Please design the yielding front of a driverless tractor's bumper. A person touched by it must feel a soft push while the train stops, which takes up to 330 mm.

Datum: the tractor's front wall, its middle, and the floor. The side walls' outer faces are 410 mm either side. Each has three M5 threads 35 mm behind the front, at heights of 126.5, 221.5 and 316.5 mm. Two cords come through the front wall 108 mm either side of the middle, 230 mm up. They end together on an M6 eye, 34 mm long, behind the bumper's middle at the same height. Each cord's switch stays closed only above 20 N, and a touch must slacken at least one cord. Rubber profiles, which are separate parts, cover the bumper's upper and lower edges, so that no bare edge meets a leg.

Room: 90 to 350 mm above the floor, 520 mm ahead, 1,100 mm wide. It must spring back after every touch. Damp floors. 20 a year.

A strip of 0.8 mm spring-hard 301 stainless does the work of both bumper and spring, and needs no paint on a damp floor. It is laser cut flat, 243 mm high, with three 5.5 mm holes at each end and one of 6.6 mm in the middle for the eye.

Only the two roots are rolled, to a 60 mm radius. Bending them elastically would take 0.4/60 × 190 GPa, about 1,270 MPa. The rest is sprung into a bow on fitting. Its lobes settle near 205 mm radius, at about 370 MPa, so at rest they stay elastic. A touch bends them tighter: at 80 mm radius the stress is 0.4/80 × 190 GPa, or 950 MPa, about where full-hard 301 yields. A push of 330 mm across both lobes leaves 132 mm ahead of the front wall. Each half of the strip, some 870 mm long, must double back in that gap, at 66 mm radius or less: 0.4/66 × 190 GPa is 1,150 MPa. So the band as drawn yields there and won't spring back fully. It must be built up from thinner leaves: eight of 0.4 mm are together as stiff as one of 0.8 mm, at half the stress. The rubber profiles and the screws must then suit 3.2 mm. The first one must be pressed in by 330 mm, at the middle and across both lobes, and recover before any is used.

The lobes reach 462 mm ahead. The cords pull the middle in to 400 mm, which leaves 365 mm behind the eye against the 330 needed. I estimate 44 N in each cord, twice what its switch needs. That is to be measured on the first band.

The part in build123d (millimetres):

```python
"""Band. As fitted. The strip is flat between its two root bends: it is sprung into a bow, and the cords pull the dip in with an estimated 44 N each. The origin lies at the middle of the front wall's outer face, level with the band's lower edge, 100 above the floor; -y is ahead."""

import math
from build123d import *

def sin(angle):
    return math.sin(math.radians(angle))


def cos(angle):
    return math.cos(math.radians(angle))


CLEAR = {3: 3.4, 4: 4.5, 5: 5.5, 6: 6.6, 8: 9, 10: 11, 12: 13.5}  # ISO 273 medium
BODY_W = 820
HALF = BODY_W / 2
CORD_Z = 230
BAND_T, BAND_Z, BAND_H, BAND_LAP, BAND_ROOT = 0.8, 100, 243, 60, -12
BAND_FLARE, BAND_DIP, BAND_DIP_X, BAND_DIP_Y = 18, 20, 68, -400
ROOT_R, LOBE_R, DIP_R = 60, 205, 300
CLAMP_Y = 35
CLAMP_PITCH = 95
CLAMP_Z = [BAND_Z + BAND_H / 2 + k * CLAMP_PITCH for k in (-1, 0, 1)]


def folded(plane, line, thickness, radius, shift=0):
    """The section of a folded sheet: the metal lies left of the line, from shift on; radius is the inside one, or a list of them."""
    points = [Vector(p) for p in line]
    lefts = [(b - a).normalized().rotate(Axis.Z, 90) for a, b in zip(points, points[1:])]
    mitres = [lefts[0], *[(a + b) / (1 + a.dot(b)) for a, b in zip(lefts, lefts[1:])], lefts[-1]]
    near, far = ([p + m * d for p, m in zip(points, mitres)] for d in (shift, shift + thickness))
    radii = radius if isinstance(radius, list) else [radius] * len(line)
    with BuildSketch(plane) as sketch:
        Polygon(*near, *far[::-1], align=None)
        for k, r in zip(range(1, len(line) - 1), radii):
            outer, inner = (near[k], far[k]) if lefts[k - 1].cross(lefts[k]).Z > 0 else (far[k], near[k])
            fillet(sketch.vertices().sort_by_distance(inner)[0], r)
            fillet(sketch.vertices().sort_by_distance(outer)[0], r + thickness)
    return sketch.sketch


def at(x=0, y=0, z=0, up=(0, 0, 1), along=None):
    """A place whose z axis points up and whose x axis points along."""
    return Plane((x, y, z), along or ((0, 0, 1) if up[0] else (1, 0, 0)), up).location


NY = (0, -1, 0)


def band_line(start=None):
    """The corners of the band's outer face; with start, only from so far along its flare."""
    root, flare = Vector(HALF + BAND_T, BAND_ROOT), Vector(sin(BAND_FLARE), -cos(BAND_FLARE))
    dip, across = Vector(BAND_DIP_X, BAND_DIP_Y), Vector(sin(BAND_DIP), cos(BAND_DIP))
    lobe = root + flare * ((dip - root).dot(across) / flare.dot(across))
    half = [dip, lobe, root + flare * start] if start else [dip, lobe, root, Vector(root.X, BAND_LAP)]
    return [(-p.X, p.Y) for p in half[::-1]] + [(p.X, p.Y) for p in half]


with BuildPart() as band:
    extrude(folded(Plane.XY, band_line(), BAND_T, [ROOT_R, LOBE_R, DIP_R, DIP_R, LOBE_R, ROOT_R]), BAND_H)
    with BuildSketch(Plane.YZ):
        with Locations([(CLAMP_Y, z - BAND_Z) for z in CLAMP_Z]):
            Circle(CLEAR[5] / 2)
    extrude(amount=BODY_W, both=True, mode=Mode.SUBTRACT)
    with Locations(at(0, BAND_DIP_Y, CORD_Z - BAND_Z, NY)):
        Hole(CLEAR[6] / 2, 5)

result = band.part
```
